Two flat plates of a small aircraft must be held 35 mm apart by posts, eight to each aircraft. That makes 40,000 a year.

An M3 screw enters each post from either end, 6 mm deep at the top and up to 7 mm at the bottom. The screws are thread-locked, with low strength at the top and medium at the bottom, so whoever tightens or undoes them must be able to stop the post from turning. The plates have 3.2 mm holes.

Soft mouldings are pushed over four of the posts before the upper plate goes on, and cover them from plate to plate. Their bores are 5.7 mm at the tightest and can stretch to about 6.5 mm. Boards and cables pass close by, so keep the post slim. Four posts carry most of a battery's load, 110 N in all, and any of them may be hit sideways in a crash. The aircraft is used outdoors.

Hexagon bar answers the turning question without any cutting: a spanner holds its 5.5 mm flats. Over the corners it is 6.35 mm, which the soft bores still stretch over. Once the mouldings are on, though, no spanner reaches the four posts inside them, so their bottom screws must be tightened while the posts are bare. Tightening a top screw then only turns its post tighter on the bottom one. When the top screw is undone, nothing but the stronger thread lock and the grip of the bottom screw holds the post. The post is sawn from drawn 7075-T6 bar, then faced, chamfered and tapped on a lathe, and anodised black against weather.

The straight load is small. At the chamfered end 15 mm² of metal is left, so 110 / 4 = 27.5 N gives 1.8 MPa. The strong alloy is there for sideways knocks, since the wall between thread and flat is only 1.25 mm.

Each end is threaded 9 mm deep, 2 mm more than the longest screw needs, in a hole drilled to 11 mm. The middle 13 mm stays solid. The ends are chamfered to a 5.3 mm face, which takes off the sharp corners that would cut the soft mouldings.

CAD program (CadQuery, mm):

```python
"""Standoff."""

import math

import cadquery as cq

STANDOFF_H = 35
STANDOFF_AF, STANDOFF_FACE_D, STANDOFF_THREAD = 5.5, 5.3, 9  # a hexagon, which a spanner holds


def turned(profile):
    """A round piece from its half section (radius, z)."""
    return cq.Workplane("XZ").polyline(profile).close().revolve(360, (0, 0, 0), (0, 1, 0))


face = STANDOFF_FACE_D / 2
standoff = (
    cq.Workplane("XY")
    .polygon(6, STANDOFF_AF / math.cos(math.pi / 6))
    .extrude(STANDOFF_H)
    .intersect(turned([(0, 0), (face, 0), (face + 1, 1), (face + 1, STANDOFF_H - 1), (face, STANDOFF_H), (0, STANDOFF_H)]))
)
for end in (">Z", "<Z"):
    standoff = standoff.faces(end).workplane(origin=(0, 0, 0)).hole(2 * 1.5, STANDOFF_THREAD)
    standoff = standoff.faces(end).workplane(origin=(0, 0, 0)).hole(2 * 1.25, STANDOFF_THREAD + 2)

result = standoff
```
